This is the foot of a running robot, 200 a year, used on dry, dusty roads; sizes are from the ankle axis, x forward and z up. A 12 mm ankle shaft clamps it between two bearing rings whose 15 mm faces stand 25 mm apart, the shin's cheeks (16 mm end radius, widening within 18 mm above the axis to 26 mm ahead of it and 24 mm behind) swing just outside those faces from 50° toes up to 30° toes down, and a rod 8 mm thick with an eye of 8.5 mm radius drives it through an 8 mm pin at x 25, z 0, with up to 3.2 kN. Rubber pads reach the ground at z -70: the heel pad is 30 mm thick from x -104 to -34, the toe pad 26 mm thick from x 120 to 178; landings load them with up to 1.4 kN and 0.8 kN.

The foot is a beam between two pads, loaded near its middle by shaft and rod. It swings with every step, so it should be light. It is milled from 7075 and anodised.

Pockets from both sides leave a 6 mm web between flanges 34 mm wide, which puts the metal where bending needs it. At the ankle the foot narrows to 24 mm, so the shin's cheeks pass 0.5 mm clear. A boss brings the clamped width back to 25 mm.

The rod runs in a slot 9 mm wide, with 0.5 mm on each side. The slot's mouth is cut further back at the top, because the rod leans that way when the toes point down. The pin is pressed through two lugs, each 7.5 mm thick: 3,200 / (2 × 7.5 × 8) = 27 MPa, low for this alloy.

The part in CadQuery (millimetres):

```python
"""Foot."""

import math
import cadquery as cq

GAP = 0.5
PLAY = 0.03
PRESS = 0.03
ANKLE_CRANK, ANKLE_PIN = 25, 8
ANKLE_ROD_THICK = 8
PIVOT_BEARING, PIVOT_INNER, PIVOT_BOSS = 12, 12.5, 14.9
FOOT_SIDE = [(-102, -40, 0), (-34, -40, 0), (44, -36, 300), (120, -44, 0), (174, -44, 0), (174, -25, 6), (48, 1, 40), (29, 10, 9), (-7, 16, 13), (-32, -1, 20), (-102, -33, 3)]
FOOT_HALF, FOOT_LUG, FOOT_WEB = 17, 12, 3
FOOT_SLOT, FOOT_MOUTH = (8.5, 52, -11), (3, 8.5)
FOOT_POCKETS = [[(-100, -36.5, 3.2), (-34, -36.5), (14, -34, 3.2), (14, -21, 3.2), (-12, -21, 8), (-30, -4.5, 6)], [(24, -33.5, 3.2), (56, -33.5), (120, -40.5), (169, -40.5, 3.2), (169, -27.5, 3.2), (56, -4.5, 6), (40, -17, 8), (24, -19, 3.2)]]


def joined_arcs(arcs):
    """A closed side view of arcs (start, middle, end) or points, with straight lines between them."""
    first = arcs[0][0]
    side = cq.Workplane("XZ").moveTo(first.x, first.y)
    for i, arc in enumerate(arcs):
        if i > 0:
            side = side.lineTo(arc[0].x, arc[0].y)
        if len(arc) == 3:
            side = side.threePointArc(arc[1], arc[2])
    return side.close()


def outline(*corners):
    """A polygon of corners (x, y) or (x, y, radius)."""
    arcs = []
    for before, corner, after in zip(corners[-1:] + corners[:-1], corners, corners[1:] + corners[:1]):
        p, radius = cq.Vector(*corner[:2]), corner[2] if len(corner) > 2 else 0
        a, b = ((cq.Vector(*q[:2]) - p).normalized() for q in (before, after))
        half = a.getAngle(b) / 2
        leg, rise = radius / math.tan(half), radius / math.sin(half) - radius
        arcs.append((p + a * leg, p + (a + b).normalized() * rise, p + b * leg) if radius else (p,))
    return joined_arcs(arcs)


def contour(*circles):
    """The outline that runs anticlockwise round circles (x, y, radius), like a belt."""
    leaving = [math.atan2(b[1] - a[1], b[0] - a[0]) - math.acos((a[2] - b[2]) / math.dist(a[:2], b[:2])) for a, b in zip(circles, circles[1:] + circles[:1])]
    arcs = []
    for (x, y, r), start, end in zip(circles, leaving[-1:] + leaving[:-1], leaving):
        sweep = (end - start) % (2 * math.pi)
        angles = [start + sweep * k / 2 for k in range(3)]
        arcs.append(tuple(cq.Vector(x + r * math.cos(t), y + r * math.sin(t)) for t in angles))
    return joined_arcs(arcs)


def rod_slot(start, end, floor):
    """The room for the rod, from its floor up."""
    slot = ANKLE_ROD_THICK / 2 + GAP
    return (
        cq.Workplane("XY", origin=((start + end) / 2, 0, floor))
        .rect(end - start, 2 * slot)
        .extrude(30 - floor)
        .edges("|Z")
        .fillet(slot - 0.3)
    )


def pin(diameter, x, half):
    return cq.Workplane("XZ").center(x, 0).circle(diameter / 2).extrude(half, both=True)


cheeks = contour((0, 0, 17), (21.5, -0.5, 13), (62, 34, 13), (-42, 48, 13), (-19.5, 9.5, 13)).extrude(FOOT_HALF - FOOT_LUG)  # the room that the shin's cheeks sweep
start, end, floor = FOOT_SLOT

part = outline(*FOOT_SIDE).extrude(FOOT_HALF, both=True)
for y in (FOOT_HALF, -FOOT_LUG):
    part = part.cut(cheeks.translate((0, y, 0)))
for corners in FOOT_POCKETS:
    pocket = outline(*corners).extrude(FOOT_HALF - FOOT_WEB)
    for y in (FOOT_HALF, -FOOT_WEB):
        part = part.cut(pocket.translate((0, y, 0)))

part = part.union(pin(PIVOT_BOSS, 0, PIVOT_INNER))
part = part.cut(rod_slot(start, end, floor))
part = part.cut(rod_slot(FOOT_MOUTH[0], end, FOOT_MOUTH[1]))  # the rod leans in here when the toes point down
part = part.cut(pin(PIVOT_BEARING + PLAY, 0, FOOT_HALF))
part = part.cut(pin(ANKLE_PIN - PRESS, ANKLE_CRANK, FOOT_HALF))

result = part
```
